Three motor phases meet the customer's cable on three M4 brass studs; you design the insulating board that carries them in an earthed aluminium box.

Datum: the midpoint between the board's two M3 fixing screws, which stand 53 mm apart on bosses 3 mm above the box floor. The studs stand in a row parallel to the line through these screws, 4 mm to one side, 14 mm apart, the middle one opposite the midpoint. Each is a hexagon screw M4 x 16, head 7 across flats and 2.8 high, put in from below. It carries a nut, a ring lug, washers and a second nut. The lugs are 8 wide, reach 12 mm from the stud toward the fixing line and past it, and end in a 3.9 mm barrel.

200 V between phases, 20 A steady and 67 A for moments. A fitter tightens the nuts from above only. 5,000 a year.

Nobody can hold the stud heads while the nuts are tightened, so each head sits in a hexagonal pocket moulded in the underside. The pocket is 6.5 mm deep and the head 2.8, so the live head stays 3.7 mm inside the board and 6.7 mm above the earthed floor.

Phenolic compound, pressed in a heated mould, suits this: it doesn't creep under the nuts or soften at a hot terminal. The block is 16 x 46 x 9 mm, with a low boss round each stud, which leaves 4 mm of material under the clamped nut. Thin ears take the fixing screws.

A loose lug could swing toward the next phase. Four barriers stand beside the studs and reach past the lugs' barrels; a lug can turn only about 20° before it meets one. They are 21 mm high, 2 mm above the upper nuts. All walls lean 1 to 4°, so the board leaves the mould along the studs.

CAD program (FreeCAD, mm):

```python
"""Terminal board. Each stud's hexagon head lies deep in a pocket of the underside, clear of the box's floor. Barriers keep the lugs from turning, and the phases apart.

The midpoint between the fixing screws lies at x = 8, y = 0, and the studs stand beyond it at x = 12. The underside, which rests on the bosses, is z = 0."""

import FreeCAD as App
import Part
from FreeCAD import Vector
from math import cos, radians, sin, tan

CLEARANCE = {3: 3.4, 4: 4.5, 5: 5.5}
CORE_DRAFT = 1
BOSS_DRAFT = 2
CAP_DRAFT = 4
STUD_AT = 12
STUD_PITCH = 14
TERMINAL_SCREWS = (8, 53)
TERMINAL_BLOCK, TERMINAL_EAR, STUD_SEAT, STUD_BOSS, STUD_BOSS_HIGH = (16, 46, 9), (8, 3), 6.5, 8.5, 1.5
BARRIER, BARRIER_HIGH, BARRIER_SPAN = 1.6, 21, (-13, 5.5)  # beside each stud, and out past its lug's barrel


def lean(height, angle):
    return height * tan(radians(angle))


def rounded(centres, radius, z):
    """A closed outline at height z, with an arc about each centre; the centres run counter-clockwise."""
    points = [Vector(x, y, z) for x, y in centres]
    edges = []
    for i, point in enumerate(points):
        following = points[(i + 1) % len(points)]
        before = (point - points[i - 1]).normalize()
        after = (following - point).normalize()
        out_before = Vector(before.y, -before.x, 0) * radius
        out_after = Vector(after.y, -after.x, 0) * radius
        middle = (before - after).normalize() * radius
        edges.append(Part.Arc(point + out_before, point + middle, point + out_after).toShape())
        edges.append(Part.LineSegment(point + out_after, following + out_after).toShape())
    return Part.Wire(edges)


def hexagon(x, y, flat, z):
    """A hexagon with a corner on +x; flat is the distance from its centre to a side."""
    corner = flat / cos(radians(30))
    angles = [radians(60 * i) for i in range(6)]
    points = [Vector(x + corner * cos(a), y + corner * sin(a), z) for a in angles]
    return Part.makePolygon(points + points[:1])


def pin(x, y, tip, tip_z, root_z, draft=BOSS_DRAFT):
    """A round boss or core pin that widens from its tip to its root."""
    height = abs(root_z - tip_z)
    return Part.makeCone(tip / 2 + lean(height, draft), tip / 2, height,
                         Vector(x, y, root_z), Vector(0, 0, 1 if tip_z > root_z else -1))


def web(start, end, wide, tip_z, root_z, draft=BOSS_DRAFT):
    """A round-ended rib between two points that widens from its tip to its root."""
    root = wide + 2 * lean(abs(root_z - tip_z), draft)
    return Part.makeLoft([rounded([start, end], root / 2, root_z),
                          rounded([start, end], wide / 2, tip_z)], True, True)


TERMINAL_HOLES = [(TERMINAL_SCREWS[0], way * TERMINAL_SCREWS[1] / 2) for way in (1, -1)]
STUDS = [(STUD_AT, k * STUD_PITCH) for k in (-1, 0, 1)]

wide, long, high = TERMINAL_BLOCK
corner = 2
dx, dy = wide / 2 - corner, long / 2 - corner
centres = [(STUD_AT - dx, -dy), (STUD_AT + dx, -dy), (STUD_AT + dx, dy), (STUD_AT - dx, dy)]
board = Part.makeLoft([rounded(centres, corner, 0),
                       rounded(centres, corner - lean(high, 1.5), high)], True, True)

added = []
for x, y in TERMINAL_HOLES:
    added.append(web((x, y), (x + 2, y * 0.72), TERMINAL_EAR[0], TERMINAL_EAR[1], 0))
for i in range(len(STUDS) + 1):
    y = (i - len(STUDS) / 2) * STUD_PITCH
    added.append(web(*[(STUD_AT + reach, y) for reach in BARRIER_SPAN], BARRIER, BARRIER_HIGH, 0, CORE_DRAFT))
for x, y in STUDS:
    added.append(pin(x, y, STUD_BOSS, high + STUD_BOSS_HIGH, high, CAP_DRAFT))
board = board.multiFuse(added).removeSplitter()

for x, y in STUDS:
    board = board.cut(pin(x, y, 4.2, STUD_SEAT, high + STUD_BOSS_HIGH, 1.5))
    board = board.cut(Part.makeLoft([hexagon(x, y, 3.55 + lean(STUD_SEAT, 1.5), 0),
                                     hexagon(x, y, 3.55, STUD_SEAT)], True, True))
for x, y in TERMINAL_HOLES:
    board = board.cut(pin(x, y, CLEARANCE[3], TERMINAL_EAR[1], 0, 1.5))

result = board.removeSplitter()
Part.show(result)
```
